In a miniature servo this wheel takes the drive from the motor pinion and slows it 4:1. The pinion has 9 teeth, module 0.3, 20° pressure angle and +0.48 profile shift; it gives up to 9 mN m when stalled and turns at up to 30,000 rpm, 6.75 mm from the wheel's axis, and may sit 0.025 mm off its place. The wheel is pressed onto a 12-tooth steel pinion, module 0.3 and shift +0.45, whose teeth are turned down there to 4.0 mm across, with a 3.3 mm core allowed for. Taking the deck below as datum, the next gear turns at 1.5 mm height. A 4.85 mm shaft stands 8.2 mm from the axis. The train runs in grease, and 10,000 wheels are needed a year.

Four times nine gives 36 teeth, and at module 0.3 the centres come to 6.75 mm as asked. The profile shift is -0.48, to balance the pinion's. The wheel is then 11.1 mm across and passes the neighbouring shaft with 0.2 mm to spare.

The tooth force is 9 / 1.35 = 6.7 N. Over a 1.0 mm face that is small, so a plain disc of 42CrMo4, quenched and tempered as bought, is enough without hardening afterwards. The 1.0 mm thickness leaves 0.5 mm of the 1.5 mm space as running gaps.

The hole is broached to the pinion's own tooth form, so torque passes through teeth and not by friction. It grips the tips by 0.02 mm on the diameter and just clears the flanks, which keeps the wheel centred. The wheel's teeth are cut 0.05 mm thin, because a motor sitting 0.025 mm too close takes up about 0.02 mm of the play between the teeth.

The model, in CadQuery:

```python
"""First wheel. Z = 0 is its underside, which runs 0.2 mm above the deck."""

import math
import cadquery as cq

PRESSURE_ANGLE, BACKLASH = 20.0, 0.01  # each gear's teeth are this much thinner
MOTOR_BACKLASH = 0.05  # more in the first mesh, for the motor's play in its bore; the output sees 0.02 degrees of it


class Gear:
    def __init__(self, module, teeth, shift, addendum=1.0, backlash=BACKLASH):
        self.module = module
        self.teeth = teeth
        self.shift = shift
        self.addendum = addendum
        self.backlash = backlash


FIRST_WHEEL = Gear(0.3, 36, -0.48, backlash=MOTOR_BACKLASH)
FIRST_PINION = Gear(0.3, 12, 0.45, 0.9)


def tip_d(gear):
    return gear.module * (gear.teeth + 2 * gear.shift + 2 * gear.addendum)


def root_d(gear):
    return gear.module * (gear.teeth + 2 * gear.shift - 2.5)


FIRST_FACE = 1.0


class Stub:
    def __init__(self, major, minor):
        self.major = major
        self.minor = minor


FIRST_STUB = Stub(4.0, 3.3)
STUB_PRESS, STUB_PLAY = 0.02, 0.01


def polar(r, angle):
    return r * math.cos(angle), r * math.sin(angle)


def half_tooth(gear, r):
    """Half the angle that an involute tooth takes at radius r."""
    pressure = math.radians(PRESSURE_ANGLE)
    at_r = math.acos(min(gear.module * gear.teeth / 2 * math.cos(pressure) / r, 1))
    thickness = gear.module * (math.pi / 2 + 2 * gear.shift * math.tan(pressure)) - gear.backlash
    return thickness / (gear.module * gear.teeth) + math.tan(pressure) - pressure - math.tan(at_r) + at_r


def teeth(gear):
    """A spur gear's outline with rounded roots, and a tooth on +X."""
    root, tip = root_d(gear) / 2, tip_d(gear) / 2
    start = max(root + 0.4 * gear.module, gear.module * gear.teeth / 2 * math.cos(math.radians(PRESSURE_ANGLE)))
    flank = [(r, half_tooth(gear, r)) for r in (start + (tip - start) * k / 5 for k in range(6))]
    pitch, foot = 2 * math.pi / gear.teeth, half_tooth(gear, start)
    outline = cq.Workplane("XY").moveTo(*polar(start, -foot))
    for k in range(gear.teeth):
        turn = k * pitch
        rising = [polar(r, turn - a) for r, a in flank]
        falling = [polar(r, turn + a) for r, a in flank[::-1]]
        outline = (
            outline.spline(rising[1:], includeCurrent=True)
            .threePointArc(polar(tip, turn), falling[0])
            .spline(falling[1:], includeCurrent=True)
            .threePointArc(polar(root, turn + pitch / 2), polar(start, turn + pitch - foot))
        )
    return outline.close()


def socket_points(pinion, stub):
    """The splined hole of a wheel: tight on the stub's tips, just clear of its flanks."""
    inner, outer = stub.minor / 2, (stub.major - STUB_PRESS) / 2
    flank = [(r, half_tooth(pinion, r) + STUB_PLAY / r) for r in (inner, (inner + outer) / 2, outer)]
    pitch = 2 * math.pi / pinion.teeth
    tooth = [*((r, -a) for r, a in flank), (outer, 0), *flank[::-1], (inner, pitch / 2)]
    return [polar(r, a + k * pitch) for k in range(pinion.teeth) for r, a in tooth]


gear = FIRST_WHEEL
face = FIRST_FACE
pinion = FIRST_PINION
stub = FIRST_STUB

socket = cq.Workplane("XY").polyline(socket_points(pinion, stub)).close().extrude(face)
wheel = teeth(gear).extrude(face).cut(socket)

result = wheel
```
